This crank turns a robot's elbow through a link. Origin on the shoulder axis, x forward, y left, z up the crank, angles x to z.

A reducer drives it from the right. Its output face is at y = −130, with a 244 mm spigot entering 5 mm, twelve M16 screws on a 176 mm circle from 15°, and a 16 mm dowel, 20 proud, on the same circle at 120°. Old grease leaves it 62 mm out at 30°. A rubber end cover, 90 × 10 mm, is pressed in under its face and closes the hub's bore.

The link's eye, 60 wide, is centred at y = −55, z = 500. Its pin runs in two 40 × 68 × 19 taper roller bearings, starting 44 mm either side. Caps seat 67 mm out, each with four M6 on a 92 mm circle.

Cables fill y = −20 to 20 below z = 240; a wall stands at y = −140. At home, a 12 mm pin through that wall enters the crank at x = −112, z = 200. Buffers 40 mm across stop the crank: behind at y = −72, near z = 300, and in front at y = −102, near z = 290. Peak torque 12 kN m, link force up to 70 kN, reversing. Oily hall, 200 yearly.

A hub on one side, a fork in another plane and a reversing 12 kN m ask for one tough, hollow piece. At 200 a year that is a ductile iron sand casting, with hub and fork machined in one holding.

The hub is a cup, 292 mm across, open toward the cables and ending at y = −25. Its floor is 48 mm thick, enough for M16 threads 34 deep. At 117 kN a screw and a friction of 0.15, the joint holds 12 × 117 × 0.15 × 0.088 = 18.5 kN m. The spigot centres the reducer, so the dowel gets a radial slot and only clocks it. A drilled way leads old grease to the rim.

The web is cored, with walls of 16 and 34 mm, and steps left above the cables to meet the fork. The fork's slot is 66 mm wide, 3 mm clear of the link each side. One pass of the boring bar makes both bearing seats, so they line up.

The model, in CadQuery:

```python
"""Crank."""

import math
import cadquery as cq

CRANK_LENGTH = 500
LINK_Y = -55
DRAFT = 1
SLIP = 0.02  # off the radius of a spigot or sliding shaft
ROLLER_FIT = 0.015  # interference on the radius of a taper roller bearing's journal or seat, m6 and P7
LEAD_IN, LEAD_ANGLE = 0.8, 30  # on the radius at the mouth of a bore, and its slope from the axis
WIDE_SLIP = 0.07
PITCH = {6: 1, 12: 1.75, 16: 2}
TAP_DRILL = {6: 5, 12: 10.2, 16: 14}
DRILL_POINT = 0.3  # of the diameter, at 118 degrees
X, Y, Z = cq.Vector(1, 0, 0), cq.Vector(0, 1, 0), cq.Vector(0, 0, 1)


def facing(x, y, z, normal):
    """The plane at a point that looks along normal."""
    return cq.Plane((x, y, z), X, normal)


def spoke(degrees):
    """The direction at an angle round the hub."""
    return cq.Vector(math.cos(math.radians(degrees)), 0, math.sin(math.radians(degrees)))


def outline(points):
    """A closed sketch through points; a third number rounds that corner."""
    sketch = cq.Sketch().face(cq.Wire.makePolygon([cq.Vector(p[0], p[1], 0) for p in points], close=True))
    for x, y, *radius in points:
        if radius:
            sketch = sketch.vertices(cq.selectors.NearestToPointSelector((x, y, 0))).fillet(radius[0]).reset()
    return sketch


def drafted(sketch, plane, above, below):
    """Extrudes a sketch both ways from a parting plane, with draft."""
    profile = cq.Workplane(plane).placeSketch(sketch)
    return profile.extrude(above, taper=DRAFT).union(profile.extrude(-below, taper=DRAFT))


def spun(profile, plane):
    """Revolves an outline of (radius, height) about a plane's normal."""
    section = cq.Plane(plane.origin, plane.xDir, plane.yDir * -1)
    return cq.Workplane(section).placeSketch(outline(profile)).revolve(360, (0, 0, 0), (0, 1, 0))


def reamer_pilot(d):
    return round(2 * d - 1) / 2 if d > 13 else round(d - 0.3, 1)


def holes(spots, d, depth, kind="drill", above=0):
    """What drill, tap or reamer take out at the spots on a workplane."""
    r = d / 2
    if kind == "tap":
        pilot, run_on = TAP_DRILL[d] / 2, 3 * PITCH[d]
    elif kind == "ream":
        pilot, run_on = reamer_pilot(d) / 2, 1.5
    else:
        pilot, run_on = r, 0
    wall = [(pilot, -depth - run_on), (pilot, -depth)] if run_on else []
    point = (0, -depth - run_on - 2 * DRILL_POINT * pilot)
    tool = spun([point, *wall, (r, -depth), (r, above), (0, above)], cq.Plane.XY()).val()
    return cq.Workplane(spots.plane).newObject(spots.objects).eachpoint(lambda spot: tool.moved(spot), True)


def seat(plane, d, depth):
    """A bored seat with a lead-in at its mouth."""
    throat = -LEAD_IN / math.tan(math.radians(LEAD_ANGLE))
    return spun([(0, 0), (d / 2 + LEAD_IN, 0), (d / 2, throat), (d / 2, -depth), (0, -depth)], plane)


DOWEL_PLAY, DOWEL_TRAVEL, DOWEL_END_ROOM = 0.05, 1, 1.5  # of a dowel in its slot: across it, each way along it, and under its end


def dowel_slot(plane, d, proud):
    """What the cutters take out for a dowel of diameter d that stands proud of a reducer's face."""
    width = d + DOWEL_PLAY
    length = width + 2 * DOWEL_TRAVEL
    mouth = cq.Workplane(plane).slot2D(length + 2 * LEAD_IN, width + 2 * LEAD_IN).extrude(-3 * LEAD_IN, taper=LEAD_ANGLE)
    return mouth.union(cq.Workplane(plane).slot2D(length, width).extrude(-proud - DOWEL_END_ROOM))


def grease_ways(body, plane, thread, length, above):
    """Cuts a drilled way with a thread at the mouth."""
    mouth = cq.Workplane(plane)
    return body.cut(holes(mouth, thread, 1.5 * thread, "tap", above)).cut(holes(mouth, TAP_DRILL[thread], length, above=above))


END_COVER_D, END_COVER_WIDTH = 90, 10
NIPPLE_THREAD = 6
DRAIN_THREAD = 12
REDUCER_OUTPUT, REDUCER_BOLTS, REDUCER_BOLT_COUNT, REDUCER_DRAIN = 122, 88, 12, 30
DRAIN_R, HUB_DOWEL, HUB_DOWEL_LENGTH = 62, 16, 40
HUB_DOWEL_ANGLE = 90
HOME_PIN = 12
HUB_Y = 130  # the reducers' output faces
CRANK_HOME = (-112, 200)
HUB_RIM = HUB_Y + 5
HUB_GAP = 25
HUB_BORE, HUB_FLOOR, HUB_DRAIN_DEPTH = 85, 82, 20
BEARING_D, BEARING_AT = 68, 44  # taper roller bearing 32008
LINK_CHEEK, LINK_RIM = 67, 60
CAP_SCREW, CAP_SCREWS, CAP_SCREW_R = 6, 4, 46

CRANK_HUB_R, LINK_EYE_R, LINK_SLOT = 146, 61, 33
CRANK_PARTING = facing(0, LINK_Y, 0, -Y)
CRANK_SIDE = [(-138, 40), (-127, 225, 60), (-116, 330), (-86, CRANK_LENGTH, 6), (0, CRANK_LENGTH), (57, CRANK_LENGTH - 20), (21, 350, 60), (21, 160, 40), (70, 110), (0, 0)]
CRANK_FRONT = [(-120, 0), (-HUB_GAP - 2, 0), (-HUB_GAP - 2, 255, 40), (10, 345, 40), (10, 600), (-120, 600)]
CRANK_LUG = [(-110, 250), (-138, 268), (-131.5, 332), (-105, 345)]
CRANK_CLAMP_AT = [(-90, 190, -HUB_GAP - 2), (-15, 190, -HUB_GAP - 2), (-58, 365, 10)]  # x, z, and y of the inner face


def crank_outside():
    front = cq.Workplane("YZ").workplane(offset=-200).placeSketch(outline(CRANK_FRONT)).extrude(400)
    hub = drafted(cq.Sketch().circle(CRANK_HUB_R), CRANK_PARTING, HUB_RIM + LINK_Y, -HUB_GAP - LINK_Y)
    eye = drafted(cq.Sketch().circle(LINK_EYE_R), facing(0, LINK_Y, CRANK_LENGTH, -Y), LINK_CHEEK, LINK_CHEEK)
    lug = drafted(outline(CRANK_LUG), CRANK_PARTING, 55, 25)
    return drafted(outline(CRANK_SIDE), CRANK_PARTING, 70, 70).intersect(front).union(hub).union(eye).union(lug)


def crank_room():
    hub = spun([(0, -10), (118, -10), (116, HUB_FLOOR, 10), (HUB_BORE / 2, HUB_FLOOR), (HUB_BORE / 2, 170), (0, 170)], facing(0, 0, 0, -Y))
    arm = outline([(-45, 100), (-100, 48), (-108, 225), (-80, 385), (-36, 385), (5, 288), (5, 100)])
    fork = outline([(-68, 432, 10), (-24, 424, 20), (26, 305), (110, 305), (110, 600), (-68, 600)])
    return (
        hub
        .union(cq.Workplane("XZ").workplane(offset=43).placeSketch(arm).extrude(86 - 43))
        .union(cq.Workplane(CRANK_PARTING).workplane(offset=-LINK_SLOT).placeSketch(fork).extrude(2 * LINK_SLOT))
    )


def hub_cuts(crank):
    """Twelve screws of class 12.9, tightened to 320 Nm on degreased faces, carry the torque. The seat centres the reducer, and its hardened dowel clocks it in a slot."""
    plane = facing(0, -HUB_Y, 0, -Y)
    bolts = cq.Workplane(plane).polarArray(REDUCER_BOLTS, 180 / REDUCER_BOLT_COUNT, 360, REDUCER_BOLT_COUNT)
    dowel = spoke(REDUCER_DRAIN + HUB_DOWEL_ANGLE)
    way = spoke(REDUCER_DRAIN)
    drain = way * DRAIN_R
    rim = CRANK_HUB_R - 1.5
    crank = (
        crank
        .cut(seat(facing(0, -HUB_RIM, 0, -Y), round(2 * (REDUCER_OUTPUT - SLIP + WIDE_SLIP), 2), HUB_RIM - HUB_Y))
        .cut(seat(plane, END_COVER_D, END_COVER_WIDTH + 1))
        .cut(holes(bolts, 16, 34, "tap"))
        .cut(dowel_slot(cq.Plane(plane.origin + dowel * REDUCER_BOLTS, dowel, -Y), HUB_DOWEL, HUB_DOWEL_LENGTH / 2))
        .cut(holes(cq.Workplane(facing(drain.x, -HUB_Y, drain.z, -Y)), DRAIN_THREAD, HUB_DRAIN_DEPTH + 5))
    )
    # the way that lets the reducer's old grease out at the hub's rim
    mouth = cq.Plane(cq.Vector(0, HUB_DRAIN_DEPTH - HUB_Y, 0) + way * rim, Y, way)
    return grease_ways(crank, mouth, DRAIN_THREAD, rim - DRAIN_R, 1.5)


def fork_cuts(crank):
    """Both cheeks are bored and tapped; the grease ways end between seal and bearing."""
    for normal, side in ((Y, 1), (-Y, -1)):
        cheek = facing(0, LINK_Y + side * LINK_CHEEK, CRANK_LENGTH, normal)
        screws = cq.Workplane(cheek).polarArray(CAP_SCREW_R, 180 / CAP_SCREWS, 360, CAP_SCREWS)
        crank = crank.cut(seat(cheek, BEARING_D - 2 * ROLLER_FIT, LINK_CHEEK))
        crank = crank.cut(holes(screws, CAP_SCREW, 2 * CAP_SCREW + 2, "tap"))
        mouth = facing(0, LINK_Y + side * (BEARING_AT - 1), CRANK_LENGTH + LINK_RIM, Z)
        crank = grease_ways(crank, mouth, NIPPLE_THREAD, LINK_RIM - BEARING_D / 2 + 1, 2.5)
    return crank


def make_crank():
    crank = crank_outside().cut(crank_room())
    for x, z, y in CRANK_CLAMP_AT:
        crank = crank.cut(holes(cq.Workplane(facing(x, -120, z, -Y)), 8, 38))
        crank = crank.cut(holes(cq.Workplane(facing(x, y, z, Y)), 8, 56))
    crank = fork_cuts(hub_cuts(crank))
    return crank.cut(holes(cq.Workplane(facing(CRANK_HOME[0], -120, CRANK_HOME[1], -Y)), HOME_PIN, 15, "ream"))


result = make_crank()
```
